We need the winding shaft of a clockwork toy, 50,000 a year. It takes up to 202 N mm from the key, and runs oiled at about 20 rpm.

Positions are in mm from the motor's middle, right negative. The frame plates are 0.46 thick with inner faces at ±10; their holes are 3.47 on the right and 3.07 on the left. The key head grips a 2.6 square from -40 to -51.5.

A gear 0.76 thick, bore 4.37, runs free with its left face at -1.5. Left of it a ratchet disc must turn with the shaft: it has a 4.45 square hole and its back is at -0.9. A sleeve with a 3.5 bore is pressed on from the key's end. It must stop at -2.36, leaving the gear 0.1 of float.

The mainspring, 10 wide and centred at +4.6, has its first coil bent to 3.0 inside radius. It hooks on a 1.5 grooved pin. End float 0.15 at each plate.

Everything but the spring and its pin threads on from the key's end, so the shaft grows in steps from there: 2.6 mm square, 3.4 journal, 3.58 knurl for the sleeve, 4.3 seat for the gear, 4.4 square for the ratchet, and a 6 mm drum for the spring. Each piece slips over the smaller steps and stops on a shoulder. A 3 mm journal ends it on the left.

The steps suit cold heading from 6 mm wire. Turned from bar, about 60 % of the steel would be chips. The squares are formed and trimmed, and only the 1.5 mm cross hole for the pin is drilled.

The key's square is the weakest section in torsion: 202 / (0.208 × 2.6³) = 55 MPa. If the pin takes the spring's whole pull, that is 202 / 3 = 67 N, or 38 MPa in shear.

The gear's seat is 0.86 mm long, which gives the 0.1 mm of float. The drum ends at 9.85, 0.15 mm short of the left plate.

The model, in build123d:

```python
"""Arbor. Square for the key; in the frame it steps up to the sleeve's knurl, the wheel's seat, the ratchet's square and the spring's drum"""

from build123d import *

LEAD_IN = 0.3
SQUARE, SQUARE_CORNER = 2.6, 0.4  # the key's square, and the corner radius of both squares
MAIN_T = 0.76
KNURL_LEAD = 0.6  # length of the cone that leads on to a knurl
GRIP = 0.08  # interference of a knurl in its hole
END_FLOAT = 0.15  # at each plate
PLATE_X = 10
INSIDE = PLATE_X - END_FLOAT
SPRING_X = 4.6
JOURNAL_D, JOURNAL_X, DRUM_D, DRUM_X = 3.4, -11.5, 6, -0.9
RATCHET_SQUARE, MAIN_X, MAIN_SEAT_D, ARBOR_D, ARBOR_END = 4.4, -1.5, 4.3, 3, 11.6
HOOK_D = 1.5
HOOK_BEARING = 210
SLEEVE_BORE = 3.5
SLEEVE_GRIP = 4
WHEEL_FLOAT = 0.1
SLEEVE_X = MAIN_X - MAIN_T - WHEEL_FLOAT
KEY_X = -40
KEY_NOTCH = 11.5


def profile(*steps, lead=0):
    """Half section of a stepped pin from (diameter, from, to), with a cone across each gap and a lead-in chamfer at both ends."""
    (r0, z0), *middle, (r1, z1) = [(d / 2, z) for d, *ends in steps for z in ends]
    first, last = ([(r0 - lead, z0), (r0, z0 + lead)], [(r1, z1 - lead), (r1 - lead, z1)]) if lead else ([(r0, z0)], [(r1, z1)])
    return [(0, z0), *first, *middle, *last, (0, z1)]


def spindle(half_section):
    with BuildPart() as pin:
        with BuildSketch(Plane.XZ):
            Polygon(*half_section, align=None)
        revolve(axis=Axis.Z)
    return pin.part


def square_off(size, start, end):
    """What is taken off a round pin to leave a square."""
    with BuildPart() as waste:
        with BuildSketch(Plane.XY.offset(start)):
            Circle(size)
            RectangleRounded(size, size, SQUARE_CORNER, mode=Mode.SUBTRACT)
        extrude(amount=end - start)
    return waste.part


KEY_TIP = KEY_X - KEY_NOTCH
SLEEVE_SEAT = (SLEEVE_X - SLEEVE_GRIP, SLEEVE_X)


def arbor_profile(tip):
    steps = (SLEEVE_BORE + GRIP, *SLEEVE_SEAT), (MAIN_SEAT_D, SLEEVE_X, MAIN_X), (DRUM_D, MAIN_X, INSIDE), (ARBOR_D, INSIDE, ARBOR_END)
    return profile((JOURNAL_D, tip, SLEEVE_SEAT[0] - KNURL_LEAD), *steps, lead=2 * LEAD_IN)


with BuildPart() as arbor:
    add(spindle(arbor_profile(KEY_TIP)))
    add([square_off(SQUARE, KEY_TIP, JOURNAL_X), square_off(RATCHET_SQUARE, MAIN_X, DRUM_X)], mode=Mode.SUBTRACT)
    # Cross hole for the spring's hook
    with Locations(Location((0, 0, SPRING_X), (0, 0, HOOK_BEARING))):
        Cylinder(HOOK_D / 2, 2 * DRUM_D, rotation=(0, 90, 0), mode=Mode.SUBTRACT)

result = arbor.part
```
